A wheel arm on a small indoor robot is an upright open channel of 4 mm steel, 52 mm wide outside. Take the underside of its web as height zero and its mid-plane as the centre. At the rear the web and the inner flange end; the inner flange's end edge stands 20 high there, above which its corner is rounded off. The outer flange, whose inside face is 22 from the centre, carries on rearward to a wheel gearbox. From 4 mm behind the channel's end it also reaches down to 10 below zero. The gusset closes this open end. It must lead the couple of a 430 N wheel load, 83 mm outboard of the outer flange, into web and inner flange. Each robot has a left and a right arm, which makes 40 gussets a year.

The outer flange alone would have to bend across its 4 mm thickness. A flat plate across the channel takes the couple in its own plane instead, so 4 mm of laser-cut S235 is enough, and it welds readily.

The plate is tall where the couple enters: 44 mm at the outer flange, from 10 below the web to 34 above. The couple is 430 × 83 = 35.7 N m, and the section there is 4 × 44² / 6 = 1,290 mm³, so the stress is 28 MPa.

Toward the inner flange both edges slope in until the plate is 20 mm high, the height of the straight edge that it meets. There it would see 134 MPa even if the whole couple reached it. The outline has no left or right hand once it is turned over, so one cut part serves both arms.

CAD program (build123d, mm):

```python
"""Arm gusset, drawn lying flat: x runs from the channel's mid-plane toward the outer flange, y up from the underside of the web."""

from build123d import *

ARM_T = 4
ARM_W = 52
ARM_Z = 48
ARM_EYE_R = 14
GUSSET_DROP = 10
PIVOT_Z = 68
ARM_TOP = PIVOT_Z - ARM_Z + ARM_EYE_R

inner, outer = -ARM_W / 2, ARM_W / 2 - ARM_T
with BuildPart() as gusset:
    with BuildSketch():
        Polygon((inner, 0), (outer - 6, -GUSSET_DROP), (outer, -GUSSET_DROP), (outer, ARM_TOP), (outer - 10, ARM_TOP), (inner, ARM_TOP - ARM_EYE_R), align=None)
    extrude(amount=ARM_T / 2, both=True)

result = gusset.part
```
